On the right of a luggage robot, this beam joins drive wheel and rear castor and swings 5° up and 4° down on a 16 mm pin, 100 mm behind and 32 mm below the wheel's axis. Measured outward from its inner face, it holds two 20 × 42 × 12 bearings starting 3 and 25 mm in, behind a motor flange with a 3 mm spigot and four M5 screws on a 70 mm circle, plus two flanged bushes (18 mm outside, 12 long); the tyre starts at 44 mm. A castor arm lies on it 20 mm above the wheel's axis, on four M6 screws in a 16 mm square centred 140 mm back and 16 mm out, a rubber stop hangs 39.4 mm above and 5 mm behind the axis, and the castor, touching down 216 mm back and 66 mm inward, takes 500 N over a sill; 50 a year.

Bearing seats and pivot must be parallel, and fifty a year don't pay for a casting pattern and its machining. The rocker is milled from 6061-T6 plate in three set-ups.

The wheel end is a block 64 × 62 × 40 mm, with 10 mm of metal above and below the 42 H7 bore. The bore is open to the inner face and ends at a 3 mm lip, so both bearings share one cut and the flange's spigot closes them in. The block's top stands 31 mm above the axis: its 8.4 mm gap to the stop, 95 mm from the pivot, gives the 5°.

Behind it the piece is 32 mm thick, enough for both bushes, in a boss of 16 mm radius. The castor's beam is 20 mm deep. At the first arm screws, 500 N × 84 mm on (32 − 13.2) × 20²/6 gives 34 MPa. The castor's inward place adds 41 Nm of twist, some 14 MPa.

CAD program (build123d, mm):

```python
"""Right rocker. Its origin lies on the wheel's axis, at the inner face: x runs to the rear, y down and z outward."""

import functools
import math
from build123d import *

WHEEL_R = 80
PIVOT_X = 100
PIVOT_Z = 48
ROCKER_Y, ROCKER_T, ROCKER_HALF, ROCKER_BODY, PIVOT_BOSS_R = 224, 40, 31, 32, 16
BEAM_T, BEAM_STEP, BEAM_KNEE, BEAM_END, BEAM_FILLET, BEAM_HOLE, BEAM_HOLE_D = 32, 40, 60, 155, 6.5, (66, -7), 24
ARM_SCREW_X = 140
ARM_SCREW_PITCH = 16
BEARING_OD = 42
BEARING_W = 12
BEARING_GAP = 10
LIP_D = 37
SPIGOT = 3
OUTER_BEARING = SPIGOT + BEARING_W + BEARING_GAP
BEARING_END = OUTER_BEARING + BEARING_W
FLANGE_PCD = 70
BUSH_D = 18
CASTOR_H = 100
CLEAR = {3: 3.4, 4: 4.5, 5: 5.5, 6: 6.6}
SIDES = (-1, 1)
LOW = (Align.CENTER, Align.CENTER, Align.MIN)


def sin(a):
    return math.sin(math.radians(a))


def cos(a):
    return math.cos(math.radians(a))


def near(items, *point):
    return items.sort_by_distance(point)[0]


def grid(w, h, x=0, y=0):
    return [(x + i * w / 2, y + k * h / 2) for i in SIDES for k in SIDES]


def ring(d, count, start=0):
    return [(d / 2 * cos(start + 360 * k / count), d / 2 * sin(start + 360 * k / count)) for k in range(count)]


BEAM_MID = ROCKER_Y + BEAM_T / 2
ARM_SCREWS = grid(ARM_SCREW_PITCH, ARM_SCREW_PITCH, ARM_SCREW_X, BEAM_MID)
FLANGE_HOLES = ring(FLANGE_PCD, 4, 45)
PIVOT = (PIVOT_X, PIVOT_Z - WHEEL_R)  # in the left rocker's own x and y


def turned(*profile):
    """A body of revolution about z from (radius, z) corners."""
    with BuildPart() as p:
        with BuildSketch(Plane.XZ):
            Polygon(*profile, align=None)
        revolve(axis=Axis.Z)
    return p.part


def rods(points, d, z0, z1):
    return [Solid.make_cylinder(d / 2, z1 - z0, Plane((x, y, z0))) for x, y in points]


def rocker_outline():
    """The left rocker from outside: the bearings' block, the pivot's boss behind and below it, and a beam for the castor arm."""
    (x, y), top = PIVOT, CASTOR_H - WHEEL_R
    run, rise = x - ROCKER_BODY, -ROCKER_HALF - y
    lean = math.degrees(math.atan2(rise, run) + math.asin(PIVOT_BOSS_R / math.hypot(run, rise)))
    back, under = (x + PIVOT_BOSS_R, y), (x - PIVOT_BOSS_R * sin(lean), y - PIVOT_BOSS_R * cos(lean))
    corners = {(ROCKER_BODY, -ROCKER_HALF): 20, (-ROCKER_BODY, -ROCKER_HALF): 6, (-ROCKER_BODY, ROCKER_HALF): 6, (ROCKER_BODY, ROCKER_HALF): 10,
               (BEAM_KNEE, top): 20, (BEAM_END, top): 1, (BEAM_END, 0): 1, (back[0], 0): BEAM_FILLET}
    with BuildSketch() as s:
        with BuildLine():
            Polyline(under, *corners, back)
            ThreePointArc(back, (x, y - PIVOT_BOSS_R), under)
        make_face()
        for corner, r in corners.items():
            fillet(near(s.vertices(), *corner), r)
    return s.sketch


@functools.cache
def make_left_rocker():
    with BuildPart() as p:
        extrude(rocker_outline(), ROCKER_T, dir=(0, 0, 1))
        with Locations((BEAM_STEP, 0, BEAM_T)):  # room for the pivot's washer and screw behind the tyre
            Box(2 * WHEEL_R, 2 * WHEEL_R, ROCKER_T, align=(Align.MIN, Align.CENTER, Align.MIN), mode=Mode.SUBTRACT)
        add(turned((0, 0), (BEARING_OD / 2 + 0.5, 0), (BEARING_OD / 2, 0.5), (BEARING_OD / 2, BEARING_END), (LIP_D / 2, BEARING_END), (LIP_D / 2, ROCKER_T), (0, ROCKER_T)), mode=Mode.SUBTRACT)  # 42 H7
        with Locations(PIVOT):
            add(turned((0, 0), (BUSH_D / 2 + 0.5, 0), (BUSH_D / 2, 0.5), (BUSH_D / 2, BEAM_T - 0.5), (BUSH_D / 2 + 0.5, BEAM_T), (0, BEAM_T)), mode=Mode.SUBTRACT)  # 18 H7
        add(rods(FLANGE_HOLES, CLEAR[5], 0, ROCKER_T) + rods([BEAM_HOLE], BEAM_HOLE_D, 0, ROCKER_T), mode=Mode.SUBTRACT)
        with Locations(*[Pos(x, 0, y - ROCKER_Y) * Rot(-90, 0, 0) for x, y in ARM_SCREWS]):
            Cylinder(CLEAR[6] / 2, CASTOR_H - WHEEL_R, align=LOW, mode=Mode.SUBTRACT)
    return p.part


result = mirror(make_left_rocker(), Plane.XZ)
```
